- Cross member that holds the two long rails of a generator skid parallel and upright. Four per skid, 240 a year.
- The rails are steel channels, 300 mm deep with 10 mm webs, flanges outward. Their flat backs face each other 840 mm apart.
- Heights count down from the rails' top. Cable looms run along the backs down to 75 mm; the webs are flat to 278 mm.
- The set, skid included, weighs about 9.3 t and stands on eight spring mounts under the rails' flanges: 11.4 kN each on average. Mounts and machine feet share a line 50 mm outside the middle of the web, but mostly don't stand above each other, so each tries to roll the rail where it stands.
- When the skid is lifted or a mount sits low, the frame is also twisted.
- Indoors, with oil and some damp.

Rolling and twisting of the rails decide this part, not strength. One mount's 11.4 kN at 50 mm is 0.57 kN·m. On a section modulus of 118 cm³ that is about 5 MPa.

I saw it from S235 hollow section, 100 × 150 × 6 mm. A closed section resists twist, where a channel or flat bar of the same weight would give way. Stock tube also needs only two square cuts, and it welds to the steel rails without special care.

- **150 mm upright.** The joint then holds half the depth of the rail's web. A shallow tie would leave the 10 mm web free to bend above and below it.
- **It fits under the looms.** Between 75 and 278 mm there are 203 mm of flat web, which leaves room for the tie and its welds.
- **840 mm long,** so that both ends butt flat against the rails' backs, with no notches or end plates.

CAD program (FreeCAD, mm):

```python
"""Skid tie, about its own centre, which lies 190 mm below the rails' top; X runs along the rails, Z up."""

import FreeCAD as App
import Part
from FreeCAD import Vector

SKID_IN = 420
SKID_TIE = (100, 150, 6)

width, height, wall = SKID_TIE
length = 2 * SKID_IN

outer = Part.makeBox(width, length, height, Vector(-width / 2, -SKID_IN, -height / 2))
bore = Part.makeBox(
    width - 2 * wall,
    length,
    height - 2 * wall,
    Vector(wall - width / 2, -SKID_IN, wall - height / 2),
)
tie = outer.cut(bore)

result = tie
Part.show(result)
```
